- Guards the wrist leads of a painting robot where they pass through a hollow gearbox whose input shaft spins at up to 2,083 rpm.
- Datum: the gearbox's output face. The shaft's bore is 29 mm and ends 72 mm behind it.
- In front, an output ring is bolted to that face. It has a 36 mm bore, 10 mm deep, then a step down to 30 mm.
- The guard must turn with the ring, ±180°, and never touch the shaft.
- Leads: two of 8 mm, two of 6 mm and one of 3.6 mm. They twist as the joint turns and need at least half of the bore free.
- The ring must still seat fully on the gearbox.
- 1,000 a year.

The leads turn slowly while the shaft round them spins fast, so they need a smooth wall that moves with them. I turn it from acetal, which slides well against cable jackets and won't score the shaft if they ever touch.

The tube is 28 mm outside, 0.5 mm clear of the shaft all round. Its 25 mm bore has an area of 491 mm². The leads fill 167 mm², about a third, so they can shift as they twist. At 88 mm long, it reaches 6 mm past the shaft's rear end, where a lead could otherwise catch a spinning edge.

The front end is a collar of 36.08 mm, a light press in the ring's 36 mm bore, so the sleeve turns with the ring. The ring's step and the gearbox's face shut it in, and no screws are needed. The collar is 9.8 mm long in a 10 mm space, so the ring seats first. Both mouths of the bore are chamfered.

CAD program (FreeCAD, mm):

```python
"""Cable sleeve. Z = 0 is its rear end and Z runs forward, toward the ring; the gearbox's output face is at Z = 78."""

import FreeCAD as App
import Part
from FreeCAD import Vector

FLOAT = 0.2  # room at the end of a stack, so that the joint faces shut first

RING_X = 126
RING_T = 12
EDGE = 0.5  # chamfer on turned edges

SLEEVE_D, SLEEVE_BORE, SLEEVE_COLLAR, SLEEVE_X = 28, 25, 36, 50  # its collar is shut in between the ring and the reducer
SLEEVE_L, SLEEVE_NECK = RING_X + RING_T - SLEEVE_X, RING_X + 2 + FLOAT - SLEEVE_X

neck = Part.makeCylinder(SLEEVE_D / 2, SLEEVE_NECK)
collar = Part.makeCylinder((SLEEVE_COLLAR + 0.08) / 2, SLEEVE_L - SLEEVE_NECK, Vector(0, 0, SLEEVE_NECK))
bore = Part.makeCylinder(SLEEVE_BORE / 2, SLEEVE_L + 2, Vector(0, 0, -1))
sleeve = neck.fuse(collar).cut(bore).removeSplitter()

# every proud edge: all the circles but the inner corner between neck and collar
proud = [
    e for e in sleeve.Edges
    if isinstance(e.Curve, Part.Circle)
    and not (abs(e.Curve.Radius - SLEEVE_D / 2) < 1e-4 and abs(e.Curve.Center.z - SLEEVE_NECK) < 1e-4)
]

result = sleeve.makeChamfer(EDGE, proud)
Part.show(result)
```
